One half of a wafer box's door hides a latch, and this cover closes it flush, 100,000 a year. Coordinates start at the centre of the door's face, with the latch on the +x side. A machine's key enters through a 5.3 x 14 mm slot at (129, 0) and then carries the door. Its 9 mm pin enters 12 mm deep at (70, -105) inside a 50 mm vacuum cup; the other pin locates the door, so this one needs play along the line through the centre. Air passes at (70, 105). The frame's wall stands 6.1 mm inside a 365 x 307 mm outline, with 13 mm windows from 10.25 mm deep, at x 62 and 92 on both ends and y 0 and ±118. It has sockets of 4 mm at (78, ±18) and 15.5 mm at the pin, and a middle panel up to x 48.5, which may be recessed. Latch arms, 44 mm wide and centred on x 129, slide along y with their tops 9.9 mm deep; 3 mm bolt pins, 52 mm long and centred likewise, run 11.65 mm deep beyond y ±102, rising 1.4 mm from y ±136 to ±144.

The cover must hold vacuum, carry the door on the key's head and keep the latch in its tracks. It is a 2.5 mm plate of clear PC, moulded with a straight pull.

Its straight edge runs 21 mm from the pin, and would put a seam under the cup's 25 mm radius. A round ear, 1.3 mm thick and 28.5 mm in radius, carries the smooth face past it. The pin's slot is 9.4 x 11.5 mm, points at the door's centre and is blind, so no air leaks in. Key and pin openings have 0.5 mm lead-ins.

Seven clips snap into the frame's windows. Steel from above must shape the top of each hook, and a clip flush with the plate's edge, its outer face running 0.1 mm back on its way down, would trap that steel and spoil the straight pull. So the plate's edge and the clip's root are cut back by 0.2 mm over the clip's full width, 12 mm at the hook and 14 mm at the plate, and the face leans 0.1 mm outward down to the hook. The seam there widens from 0.25 to 0.45 mm, and the root is 1.5 mm thick. Each clip bends by about 0.7 mm over 8 mm: 1.5 × 1.5 × 0.7 / 8² = 2.5% strain, acceptable for PC in rare use. Three posts, 0.1 mm oversize at their corners, press into the sockets and hold the middle down.

Ribs underneath end 0.2 mm above the arms. Others form the upper halves of the bolt bearings, with the matching ramp.

CAD program (FreeCAD, mm):

```python
"""Left cover."""

import math
import FreeCAD as App
import Part
from FreeCAD import Vector

DRAFT = 0.6
SLOPE = math.tan(math.radians(DRAFT))
PLAY, CRUSH = 0.25, 0.1  # clearance of sliding pieces; interference on each rib of a pressed post
DOOR_W = 365
DOOR_H = 307
DOOR_R = 22
KEY_X = 129
KEY_SLOT = (5.3, 14)
PIN_X, PIN_Y, PIN_HOLE, PIN_SLOT, PIN_DEPTH, PIN_BOSS = 70, 105, 9.4, 11.5, 12, 15.5
LEAD_IN, EAR_T = 0.5, 1.3  # chamfer for the port's keys and pins; a cover's ear under the vacuum cup
SKIN, RIB = 2.5, 1.6
ROOM = 6.1
TRACK_Z = -13.5
CHANNEL_X = 46
SUCTION_R = 28
CLIP_X, CLIP_Y, CLIP_W, CLIP_Z, CLIP_TAPER = (62, 92), (-118, 0, 118), 12, -10.5, 5
POSTS = [(78, 18, 4, 4), (78, -18, 4, 4), (PIN_X, -PIN_Y, PIN_BOSS, 12)]  # a cover's pressed posts: x, y, bore, ribs
ARM_W = 44
ARM_T = 3.5
ARM_Z = TRACK_Z + 0.1
ARM_TOP, GUIDE_X = ARM_Z + ARM_T, ARM_W / 2 + PLAY + 0.1
CAM_R = 35
LOCKED_R = 29
OPEN_R = 21
STROKE = LOCKED_R - OPEN_R
HINGE_Y = 118
HINGE_Z = ARM_Z + ARM_T / 2
BOLT_PIN = 3
BEARING_Y = 102
BAY_RIB_Y = 96
RIDER = 26
TILT = 3
RIDER_Y, RIDER_RISE = HINGE_Y + RIDER * math.cos(math.radians(TILT)), RIDER * math.sin(math.radians(TILT))
VENT_HOLE = 8


def polygon(points):
    """A closed wire through points."""
    return Part.makePolygon(points + points[:1])


def rounded(core, radius, z):
    """The outline at radius round a convex core of points, given counterclockwise."""
    ways = [(q - p).normalize() for p, q in zip(core, core[1:] + core[:1])]
    edges = []
    for i, point in enumerate(core):
        before, after = ways[i - 1], ways[i]
        centre = point + Vector(0, 0, z)
        side = Vector(after.y, -after.x, 0) * radius
        start = centre + Vector(before.y, -before.x, 0) * radius
        middle = centre + (before - after).normalize() * radius
        following = core[(i + 1) % len(core)] + Vector(0, 0, z)
        edges.append(Part.Arc(start, middle, centre + side).toShape())
        edges.append(Part.LineSegment(centre + side, following + side).toShape())
    return Part.Wire(edges)


def drafted(axis, *rows):
    """A drafted block through rectangles: (place along the axis, from and to along each of the other two axes)."""
    def corner(at, u, v):
        return Vector(*{"x": (at, u, v), "y": (u, at, v), "z": (u, v, at)}[axis])

    rims = [polygon([corner(at, u0, v0), corner(at, u1, v0), corner(at, u1, v1), corner(at, u0, v1)]) for at, u0, u1, v0, v1 in rows]
    return Part.makeLoft(rims, True, True)


def rib(x0, x1, y0, y1, root, tip):
    """A rib along z; its sizes hold at the tip."""
    lean = abs(tip - root) * SLOPE
    (x0, x1), (y0, y1) = sorted((x0, x1)), sorted((y0, y1))
    return drafted("z", (root, x0 - lean, x1 + lean, y0 - lean, y1 + lean), (tip, x0, x1, y0, y1))


def boss(radius, root, tip):
    """A drafted pin that points down; its radius holds at the tip."""
    length = root - tip
    return Part.makeCone(radius, radius + length * SLOPE, length, Vector(0, 0, tip))


def ribbed_post(radius, ribs, root, tip):
    """A post that points down; its corners, at radius, are the ribs that crush in its hole."""
    lean = abs(tip - root) * SLOPE / math.cos(math.pi / ribs)
    angles = [2 * math.pi * i / ribs for i in range(ribs)]
    rims = [polygon([Vector(r * math.cos(a), r * math.sin(a), z) for a in angles]) for r, z in ((radius, root), (radius - lean, tip))]
    post = Part.makeLoft(rims, True, True)
    return post.makeChamfer(0.4, [e for e in post.Edges if e.CenterOfMass.z < tip + 0.01])


def clip_places():
    """Where a cover's clips stand on the door's edge wall; their x points outward."""
    ends = [App.Placement(Vector(x, side * (DOOR_H / 2 - ROOM), 0), App.Rotation(Vector(0, 0, 1), 90 * side)) for x in CLIP_X for side in (1, -1)]
    return ends + [App.Placement(Vector(DOOR_W / 2 - ROOM, y, 0), App.Rotation()) for y in CLIP_Y]


def bearing_cuts(way, far):
    """Takes a side bearing's rib back to the track of the bolt's pins, a level and then a ramp: way is 1 for the chassis, -1 for the cover."""
    foot, end, track = HINGE_Y + RIDER - STROKE, DOOR_H / 2 - ROOM, HINGE_Z - way * (BOLT_PIN / 2 + 0.1)
    top = track + RIDER_RISE * (end - foot) / (RIDER_Y - foot)
    cuts = []
    for side in (1, -1):
        cuts.append(drafted("x", *[(x, side * (BEARING_Y - 0.2), side * foot, track, far) for x in (KEY_X - GUIDE_X - 2, KEY_X + GUIDE_X + 2)]))
        cuts.append(drafted("y", *[(side * y, KEY_X - GUIDE_X - 2, KEY_X + GUIDE_X + 2, z, far) for y, z in ((foot, track), (end, top))]))
    return cuts


def clip_span(x, low):
    """The room between a clip's edges, which widens toward the plate."""
    return drafted("z", *[(z, x, 3 + e, -CLIP_W / 2 - e, CLIP_W / 2 + e) for z in (low, 0) for e in [(z - CLIP_Z) * math.tan(math.radians(CLIP_TAPER))]])


section = [(-2, -1), (0.55, -1), (0.55, CLIP_Z - 0.5), (-0.7, TRACK_Z + 0.2), (-1.7, TRACK_Z + 0.2)]
clip = Part.Face(polygon([Vector(x, -CLIP_W, z) for x, z in section])).extrude(Vector(0, 2 * CLIP_W, 0))
clip = clip.common(clip_span(-3, TRACK_Z))
# The mould's steel over a hook: it shapes the hook's top and the clip's outer face, and draws up through a notch in the plate's edge
steel = drafted("z", (CLIP_Z, -PLAY - 0.1, 3, -CLIP_W / 2 - 0.1, CLIP_W / 2 + 0.1), (0, -PLAY - 0.2, 3, -CLIP_W / 2 - 1, CLIP_W / 2 + 1))

# The plate
left, right, top = CHANNEL_X + SKIN + PLAY, DOOR_W / 2 - ROOM - PLAY, DOOR_H / 2 - ROOM - PLAY
cover = Part.makeBox(right - left, 2 * top, SKIN, Vector(left, -top, -SKIN))
corners = [e for e in cover.Edges if e.BoundBox.ZLength > SKIN / 2 and e.CenterOfMass.x > KEY_X]
cover = cover.makeFillet(DOOR_R - ROOM - PLAY, corners)

key_r = 0.5
key_u, key_v = KEY_SLOT[0] / 2 - key_r, KEY_SLOT[1] / 2 - key_r
key_core = [Vector(KEY_X + u, v, 0) for u, v in ((-key_u, -key_v), (key_u, -key_v), (key_u, key_v), (-key_u, key_v))]
key_slot = Part.Face(rounded(key_core, key_r, 0)).extrude(Vector(0, 0, -SKIN))  # SEMI E62 key slot
vent = Part.makeCylinder(VENT_HOLE / 2 + 1, SKIN, Vector(PIN_X, PIN_Y, -SKIN))
cover = cover.cut(key_slot).cut(vent)

# an ear over the channel, so that no seam crosses the vacuum cup's land
ear = Part.makeCylinder(SUCTION_R + 0.5, EAR_T, Vector(PIN_X, -PIN_Y, -EAR_T))
cover = cover.fuse(ear).removeSplitter()

for (x, y), radius in (((PIN_X, PIN_Y), SUCTION_R), ((KEY_X, 0), CAM_R)):  # fine rings round the vent and the key
    base = Vector(x, y, -0.4)
    cover = cover.cut(Part.makeCylinder(radius, 0.4, base).cut(Part.makeCylinder(radius - 1.5, 0.4, base)))

bearings = []
for side in (1, -1):
    for across in (1, -1):  # the side bearings' upper halves
        bearings.append(rib(KEY_X + across * GUIDE_X, KEY_X + across * (GUIDE_X + RIB), side * (BEARING_Y + 0.5), side * (DOOR_H / 2 - ROOM - 0.5), -1, HINGE_Z))
cover = cover.multiFuse(bearings).removeSplitter()
for tool in bearing_cuts(-1, TRACK_Z):
    cover = cover.cut(tool)

pieces = []
for side in (1, -1):
    for y in (64, BAY_RIB_Y):  # these hold the arm down
        pieces.append(rib(KEY_X - 18, KEY_X + 18, side * y, side * (y + RIB), -1, ARM_TOP + 0.2))
for place in clip_places():
    pieces.append(clip.transformed(place.toMatrix()))
for x, y, bore, ribs in POSTS:
    pieces.append(ribbed_post(bore / 2 + CRUSH, ribs, -SKIN, -9).translated(Vector(x, y, 0)))
cover = cover.multiFuse(pieces).removeSplitter()
for place in clip_places():
    cover = cover.cut(steel.transformed(place.toMatrix()))

# Slot for the port's pin of 9 (SEMI E62), 9.2 at its floor; blind, so that the vacuum cup round the pin seals
pin = Vector(PIN_X, -PIN_Y, 0)
cover = cover.fuse(boss(PIN_BOSS / 2 - 0.6, -9, -PIN_DEPTH - 2).translated(pin)).removeSplitter()
reach = Vector(PIN_X, -PIN_Y, 0).normalize() * ((PIN_SLOT - PIN_HOLE) / 2)
pin_core = [pin - reach, pin + reach]
pin_r = PIN_HOLE / 2
floor_r = pin_r - PIN_DEPTH * math.tan(math.radians(0.5))
cover = cover.cut(Part.makeLoft([rounded(pin_core, pin_r, 0), rounded(pin_core, floor_r, -PIN_DEPTH)], True, True))

for core, radius in ((pin_core, pin_r), (key_core, key_r)):
    lead_in = [rounded(core, radius + LEAD_IN, 0), rounded(core, radius - 0.2, -LEAD_IN - 0.2)]
    cover = cover.cut(Part.makeLoft(lead_in, True, True))

result = cover.removeSplitter()
Part.show(result)
```
